A hot-swap drive must earth itself to the server's cage before its plug starts to mate, 4.8 mm from home. Measured from the middle of the drive's lower edge at the plug end, the cage's faces lie at z −0.6 and 15.6, from x 112.4 backwards, over y ±27. The part sits between the carrier's steel front wall, which ends at x 102.4 and stands from z 1.2 to 13.8, and the bezel, whose sleeve runs from x 102.5 to 113.9, 13 mm high about z 7.5 and from y −32.2 to 35.5. Air needs 14 vents, 4.8 mm wide and 4 or 5 high, through both. A claw passes at y below −28.8, z 3 to 7.8. Two pins in the sleeve, at x 110.3 and 107.1, must not work out. A release button stops on the part with up to 50 N. Make 200,000 yearly.

Many light contacts that recover each time call for thin spring strip: stainless 301, 0.1 mm, pierced and then formed on a multi-slide.

A flat panel is clamped between wall and bezel, with the vents, four holes for the bezel's pegs and a cut-out for the claw. The steel wall behind it takes the button's 50 N.

From the panel 14 fingers run forwards above the sleeve and 14 below. Most are 3.2 mm wide at 5.15 mm pitch. They curl back at the front and rise at 9° to a crest 1.1 mm beyond the drive's 15 mm height, so the cage presses most of them by 0.5 mm. About halfway their tips, 0.4 mm off the steel wall's upper and lower edges, land on it; held at both ends, the fingers press much harder than with free tips. I estimate 450 MPa and 1 N each there, to be tested. The crests are at x 106.1, so they touch at least 6.3 mm from home. The curls' inner radius is 0.4 mm, four thicknesses.

Straps 6.5 mm long join the fingers along the sleeve and cover both pins' ends. Twelve of the upper fingers have a small rib. One wider finger stands at the right side.

The part in FreeCAD (millimetres):

```python
"""EMI shield."""

from math import copysign, cos, radians, sin

import FreeCAD as App
import Part
from FreeCAD import Vector

DRIVE_W = 69.85
DRIVE_H = 15
SIDE, MID = DRIVE_W / 2, DRIVE_H / 2
SHEET = 1
INSIDE, BULKHEAD = SIDE + 0.05, 101.4  # the coated drive slips in between the walls
SKIN = INSIDE + SHEET
CLAW_Y = -28.8
CLAW_Z = (3, 7.8)
VENT_W, VENT_Y, VENT_ROWS = 4.8, [-21.2 + 6 * k for k in range(7)], ((4.4, 4), (10.1, 5))  # rows: middle and height; the upper faces the fins
RIVET_D = 2.4
PEG_PLAY = 0.2
RIVETS = [(-28.5, 10.9), (-26.2, 4.1), (20, 4.1), (20, 10.9)]  # the near pair stands right behind the hinge
FOIL, FOIL_R, SHIELD_Y, STRAP_X = 0.1, 0.4, 1.5, (105.7, 112.2)  # the fingers' curls stay within the drive's height
FINGERS = [(SHIELD_Y + (k - 5.5) * 5.15, 3.2) for k in range(12)] + [(SHIELD_Y + y, 2.9) for y in (-32.1, 32.1)]
SHIELD_W, PANEL_X, PANEL_H = 67.1, BULKHEAD + SHEET, 12.2
FINGER_STEPS = [(PANEL_H / 2, -90, FOIL_R), (10, 171, FOIL_R), (6.9, 26, FOIL_R), (3.5, 45, FOIL_R), (0.6, 0, 0)]
SIDE_STEPS, SIDE_FINGER_W = [(0.6, -90, 0.9), (2, 168, 0.9), (2.8, 38, 0.9), (1.5, 0, 0)], 9
RIB_L, RIB_W, RIB_H, RIB_AT = 4.6, 0.6, 0.1, 3.8
BACK = PANEL_X + FOIL
SLEEVE_H = 13


def band(start, heading, thickness, steps):
    """The section of a bent strip, from the steps of its centre line."""
    x, y = start
    way = radians(heading)
    stops, middles = [(x, y, way)], []  # a straight step has no middle point
    for straight, turn, radius in steps:
        if straight:
            x, y = x + straight * cos(way), y + straight * sin(way)
            stops.append((x, y, way))
            middles.append(None)
        if turn:
            r = copysign(radius + thickness / 2, turn)
            cx, cy = x - r * sin(way), y + r * cos(way)
            half = way + radians(turn) / 2
            way += radians(turn)
            x, y = cx + r * sin(way), cy - r * cos(way)
            stops.append((x, y, way))
            middles.append((cx + r * sin(half), cy - r * cos(half), half))

    def beside(stop, distance):
        px, py, angle = stop
        return Vector(px - distance * sin(angle), py + distance * cos(angle), 0)

    t = thickness / 2
    edges = [Part.LineSegment(beside(end, t), beside(end, -t)).toShape() for end in (stops[0], stops[-1])]
    for distance in (t, -t):
        for last, middle, stop in zip(stops, middles, stops[1:]):
            a, b = beside(last, distance), beside(stop, distance)
            if middle is None:
                edges.append(Part.LineSegment(a, b).toShape())
            else:
                edges.append(Part.Arc(a, beside(middle, distance), b).toShape())
    return Part.Face(Part.Wire(Part.sortEdges(edges)[0]))


def edges_along(shape, axis):
    """The straight edges of a box that run along an axis."""
    return [e for e in shape.Edges if abs(e.tangentAt(e.FirstParameter).dot(axis)) > 0.9]


def front_openings():
    """Vents and rivet holes, through the shield's panel."""
    along = Vector(1, 0, 0)
    openings = [
        Part.makeCylinder((RIVET_D + PEG_PLAY) / 2, FOIL, Vector(PANEL_X, y, z), along) for y, z in RIVETS
    ]
    for z, height in VENT_ROWS:
        vent = Part.makeBox(FOIL, VENT_W, height, Vector(PANEL_X, -VENT_W / 2, z - height / 2))
        vent = vent.makeFillet(0.5, edges_along(vent, along))
        openings += [vent.translated(Vector(0, y, 0)) for y in VENT_Y]
    return openings


# unit of the upper row, from the middle of the panel
strap = Part.makeBox(
    STRAP_X[1] - STRAP_X[0],
    SHIELD_W,
    FOIL,
    Vector(STRAP_X[0], SHIELD_Y - SHIELD_W / 2, MID + SLEEVE_H / 2),
)
section = band((PANEL_X + FOIL / 2, MID), 90, FOIL, FINGER_STEPS)
section = section.rotated(Vector(0, 0, 0), Vector(1, 0, 0), 90)
strips = []
for y, width in FINGERS:
    strips.append(section.translated(Vector(0, y - width / 2, 0)).extrude(Vector(0, width, 0)))
finger = strap.multiFuse(strips).removeSplitter()

tilt = 180 - FINGER_STEPS[1][1]
slope = radians(tilt)
way, up = Vector(-cos(slope), 0, sin(slope)), Vector(sin(slope), 0, cos(slope))
curl = Vector(BACK + FOIL_R + FINGER_STEPS[1][0], 0, MID + SLEEVE_H / 2 + FOIL + FOIL_R)


def ribs(height):
    """Ribs of the upper fingers, from a height over the curls' centre."""
    length, width = RIB_L + 2 * RIB_H, RIB_W + 2 * RIB_H
    root = FOIL / 2  # straight foot below the sloped flanks
    rib = Part.makeBox(length, width, root + RIB_H, Vector(-length / 2, -width / 2, -root))
    rib = rib.makeFillet(0.25 + RIB_H, edges_along(rib, Vector(0, 0, 1)))
    top = max(rib.Faces, key=lambda face: face.CenterOfMass.z)
    rib = rib.makeChamfer(RIB_H, top.Edges)
    rib.Placement = App.Placement(curl + way * RIB_AT + up * height, App.Rotation(Vector(0, 1, 0), tilt))
    return [rib.translated(Vector(0, y, 0)) for y, _ in FINGERS[:12]]


panel = Part.makeBox(FOIL, SHIELD_W, PANEL_H, Vector(PANEL_X, SHIELD_Y - SHIELD_W / 2, MID - PANEL_H / 2))
side_finger = (
    band((PANEL_X + FOIL / 2, SHIELD_Y + SHIELD_W / 2), 90, FOIL, SIDE_STEPS)
    .translated(Vector(0, 0, MID - SIDE_FINGER_W / 2))
    .extrude(Vector(0, 0, SIDE_FINGER_W))
)
claw_room = Part.makeBox(  # room for the claw
    FOIL, CLAW_Y + SKIN, CLAW_Z[1] - CLAW_Z[0], Vector(PANEL_X, -SKIN, CLAW_Z[0])
)

lower = finger.mirror(Vector(0, 0, MID), Vector(0, 0, 1))
shield = finger.multiFuse([lower, panel, side_finger] + ribs(FOIL_R + FOIL))
shield = shield.cut(ribs(FOIL_R) + front_openings() + [claw_room]).removeSplitter()

result = shield
Part.show(result)
```
